- Takes 7 W from a processor in a mower's sealed box to the air below, and closes the port in the box's floor. Air up to 40 °C, wet grass, hose water.
- Datum: ground under the drive axle, nose −y, z up.
- Floor: underside z 124. Port x ±44, y −366 to −270, corners r6. A gasket reaches 5.5 beyond it and needs a 1 mm gap.
- Floor bosses: 3.9 mm screws at (±50, −377), (±60, −284); 2.9 mm at (±58, −351).
- Circuit board: underside z 132, M3 screws at (±36, −357), (±36, −279). Processor at (0, −318), under it a thermal pad 26 × 26 × 1 that wants a fifth of squeeze.
- A moving bumper part passes below the front: x ±24, up to z 118.5, back to y −368.
- Needed: 60,000 a year.

Fins, posts and a sealing face in one heat-conducting piece call for die-cast aluminium. The plate is 3.5 mm thick. Its underside at z 119.5 clears the bumper by 1 mm, and the eight fins start behind the bumper's reach, at y −367. They run fore and aft and deepen from 6 to 17.5 mm. Fins and plate give about 0.039 m²; at 8 W/m²K, 7 W warms them by 22 K. That holds while the mower drives at 0.5 m/s. When it stands in still air, fins under a plate that faces down get only about 4 W/m²K: 45 K, or 85 °C in air of 40 °C. To stay at 22 K, the processor must drop to 3.5 W whenever the mower stands.

A pedestal rises to the processor. It is cored from below between the fins, so its walls stay even and heat goes straight down into them. A pocket milled in its top holds the pad and sets its gap to 0.8 mm.

Round each floor screw a pad stands 1 mm proud and bears on the floor, which fixes the gasket's gap. A low lip centres the casting in the port. The board's threads are tapped after casting.

The eight round pads on the fins, for the die's ejectors, stand 0.3 mm past the fins' edges. If they ended 1 mm short, a flat pin would push on the thin fin and not on the pad. Even level with the edge they would fail: it slopes by 0.35 mm across a pad, which would leave 0.17 mm of fin proud at the rear.

The model, in build123d:

```python
"""Heat sink."""

import functools
import math
from itertools import pairwise
from build123d import *

RIB = 1.8
DRAFT, FINE_DRAFT = 1.2, 0.6  # walls; ribs, bosses and core pins
FLOOR_Z = 124
SINK = [(38, -378, 1.5), (39, -384, 2.5), (56.5, -384, 6), (56.5, -298, 1.5), (66.5, -298, 3), (66.5, -279, 4), (56.5, -270, 4), (56.5, -232, 4)]  # the plate widens round its large screws
SINK_PORT, SINK_Z, SINK_FIN_Z, SINK_FINS = (44, -366, -270), 123, 102, 8
SINK_SCREWS, SINK_SMALL_SCREWS = [(50, -377), (60, -284)], [(58, -351)]
SINK_MARKS = [(40, -374), (13.4, -358), (26.8, -322), (57, -293), (26.8, -268), (0, -268)]  # the ejectors' marks on the plate
FIN_PITCH, FIN_PADS = 13.4, [(fin, y) for fin in (1.5, 2.5) for y in (-330, -284)]  # round pads on the fins, for the die's ejectors: which fin from the middle, and y
VISION_AT = (0, -318)
VISION_Z = 132
VISION_SCREWS = [(36, -357), (36, -279)]


def slope(height, angle=DRAFT):
    """How far a drafted wall leans over that height."""
    return abs(height) * math.tan(math.radians(angle))


def pairs(places):
    """Each place and its mirror image across the centre line."""
    return [(side * p[0], *p[1:]) for p in places for side in ((1, -1) if p[0] else (1,))]


def both(half):
    """A whole outline from its left half, which runs from nose to tail."""
    return [*half, *[(-p[0], *p[1:]) for p in reversed(half) if p[0]]]


def middle(size, radius=0):
    """An oblong about the centre line, from its half width, front and back."""
    return oblong(-size[0], size[0], size[1], size[2], radius)


def oblong(x0, x1, y0, y1, radius=0):
    return [(x0, y0, radius), (x1, y0, radius), (x1, y1, radius), (x0, y1, radius)]


def centred(at, wide, long, radius=0, turn=0):
    c, s = math.cos(math.radians(turn)), math.sin(math.radians(turn))
    return [(at[0] + x * c - y * s, at[1] + x * s + y * c, r) for x, y, r in oblong(-wide / 2, wide / 2, -long / 2, long / 2, radius)]


def outline(corners, z, grow=0):
    """A closed wire through anticlockwise corners (x, y, radius), with its sides moved out by grow: one size, or one for each side."""
    count, edges, runs = len(corners), [], []
    grow = list(grow) if isinstance(grow, (list, tuple)) else [grow] * count
    ways = [(Vector(*corners[(k + 1) % count][:2]) - Vector(*corners[k][:2])).normalized() for k in range(count)]
    for k, (x, y, radius) in enumerate(corners):
        a, b = ways[k - 1], ways[k]
        sine = a.cross(b).Z
        corner = Vector(x, y, z) + (a * grow[k] - b * grow[k - 1]) / sine
        if not radius:
            runs.append((corner, None, corner))
            continue
        radius, half = max(radius + math.copysign(1, sine) * min(grow[k], grow[k - 1], key=abs), 0.3), math.acos(a.dot(b)) / 2
        leg = radius * math.tan(half)
        runs.append((corner - a * leg, corner + (b - a).normalized() * radius * (1 / math.cos(half) - 1), corner + b * leg))
    for (start, crest, end), following in zip(runs, runs[1:] + runs[:1]):
        if crest is not None:
            edges.append(Edge.make_three_point_arc(start, crest, end))
        edges.append(Edge.make_line(end, following[0]))
    return Wire(edges)


def sewn(faces):
    solid = Solid(Shell(faces))
    return solid if solid.volume > 0 else Solid(Shell([-face for face in faces]))


def ruled(wires):
    """A straight-sided loft, in which each flat side is a true plane."""
    faces = []
    for face in Solid.make_loft(wires, ruled=True).faces():
        if face.geom_type == GeomType.BSPLINE:
            a, b, c, d = (face.position_at(u, v) for u, v in ((0, 0), (1, 0), (1, 1), (0, 1)))
            normal = (c - a).cross(d - b).normalized()
            if max(abs((p - a).dot(normal)) for p in (b, face.position_at(0.5, 0), face.position_at(0.5, 1), face.position_at(0, 0.5))) < 1e-7:
                face = Face(Wire.make_polygon([a, b, c, d]))
        faces.append(face)
    return sewn(faces)


def block(corners, *levels):
    """A solid through an outline at several levels (z, grow)."""
    return ruled([outline(corners, z, grow) for z, grow in levels])


def prism(corners, root, tip, grow=0, angle=DRAFT):
    """An outline raised from root to tip, narrowing by the draft."""
    if not angle:
        return Solid.extrude(Face(outline(corners, min(root, tip), grow)), (0, 0, abs(tip - root)))
    return block(corners, (root, grow), (tip, grow - slope(tip - root, angle)))


def turned(profile, at=(0, 0)):
    """A profile of (radius, z) revolved about an upright axis."""
    return Solid.revolve(Face(Wire.make_polygon([(r, 0, z) for r, z in profile])), 360, Axis.Z).moved(Pos(*at[:2]))


def post(at, root, tip, d, angle=FINE_DRAFT):
    """A boss or a core pin: d across at its tip, widening toward its root."""
    return turned([(0, root), (d / 2 + slope(tip - root, angle), root), (d / 2, tip), (0, tip)], at)


def rib(a, b, root, tip, thick=RIB):
    """A drafted rib from a to b in plan; tip is one height, or one for each end."""
    tips, ends = tip if isinstance(tip, tuple) else (tip, tip), []
    along = (Vector(*b[:2]) - Vector(*a[:2])).normalized()
    across = Vector(-along.Y, along.X)
    for p, z, way in zip((a, b), tips, (1, -1)):
        foot, lean = Vector(p[0], p[1], root), slope(z - root, FINE_DRAFT)
        top = Vector(p[0], p[1], z) + along * way * lean
        ends.append(Wire.make_polygon([foot - across * thick / 2, foot + across * thick / 2, top + across * (thick / 2 - lean), top - across * (thick / 2 - lean)]))
    return ruled(ends)


def between(table, at, column):
    """A column of a table, read between its rows."""
    a, b = next((pair for pair in pairwise(table) if at <= pair[1][0]), table[-2:])
    return a[column] + (b[column] - a[column]) * (at - a[0]) / (b[0] - a[0])


PEDESTAL, PEDESTAL_Z, PAD, PAD_R, PAD_PLAY = 31, VISION_Z - 0.8, 26, 3, 0.1  # the thermal pad lies in a milled pocket
SINK_DRILL, SINK_TAP = 9, 7.5


def heat_sink(machined=True):
    plate, front, back = SINK_Z - 3.5, SINK[0][1], SINK[-1][1]
    fins = [rib((x, front + 11), (x, back - 2), plate + 1, (plate - 6, SINK_FIN_Z), 3) for x in ((k - (SINK_FINS - 1) / 2) * FIN_PITCH for k in range(SINK_FINS))]
    pads = [post((fin * FIN_PITCH, y), plate + 1, between([(front + 11, plate - 6), (back - 2, SINK_FIN_Z)], y, 1) - 0.3, 4, 2) for fin, y in pairs(FIN_PADS)]  # past the fins' sloping edges, so that a flat ejector meets only the pad
    ears = [(at, 12, 4.4) for at in pairs(SINK_SCREWS)] + [(at, 8.6, 3.3) for at in pairs(SINK_SMALL_SCREWS)]
    with BuildPart() as sink:
        add([prism(both(SINK), SINK_Z, plate, angle=2), *[turned([(0, plate), (d / 2 - 0.2, plate), (d / 2, SINK_Z), (d / 2 - 1.6, SINK_Z), (d / 2 - 1.7, FLOOR_Z), (0, FLOOR_Z)], at) for at, d, _ in ears],
             *[fin & block(oblong(fin.center().X - 1.6, fin.center().X + 1.6, front, back), (SINK_FIN_Z - 1, -0.85), (plate + 2, 0)) for fin in fins], *pads,
             prism(centred(VISION_AT, PEDESTAL, PEDESTAL, 4), SINK_Z - 1, PEDESTAL_Z + 0.4, angle=3), *[post(at, SINK_Z - 1, VISION_Z, 6.2, 2.5) for at in pairs(VISION_SCREWS)],
             prism(middle(SINK_PORT, 6), SINK_Z - 1, SINK_Z + 2.5, -0.25, 3) - prism(middle(SINK_PORT, 6), SINK_Z + 3, SINK_Z - 2, -2, 3)])
        add([*[post(at, plate - 1, FLOOR_Z + 1, hole, 2.5) for at, _, hole in ears], *[post(at, plate - 1, plate + 0.3, 5, 3) for at in pairs(SINK_MARKS)],
             *[prism(centred((x, VISION_AT[1]), w, 23, 1.5), plate - 1, PEDESTAL_Z - 3.5, angle=4) for x, w in ((0, 9), (-10.9, 4.2), (10.9, 4.2))]], mode=Mode.SUBTRACT)
        if machined:
            add(prism(centred(VISION_AT, PAD, PAD, PAD_R), PEDESTAL_Z, VISION_Z, PAD_PLAY, 0), mode=Mode.SUBTRACT)
            hole = [(0, -SINK_DRILL - 0.45), (1.25, -SINK_DRILL), (1.25, -SINK_TAP), (1.5, -SINK_TAP), (1.5, 1), (0, 1)]
            add([turned([(r, VISION_Z + z) for r, z in hole], at) for at in pairs(VISION_SCREWS)], mode=Mode.SUBTRACT)
    return sink.part


@functools.cache
def make_heat_sink():
    return heat_sink()


result = make_heat_sink()
```
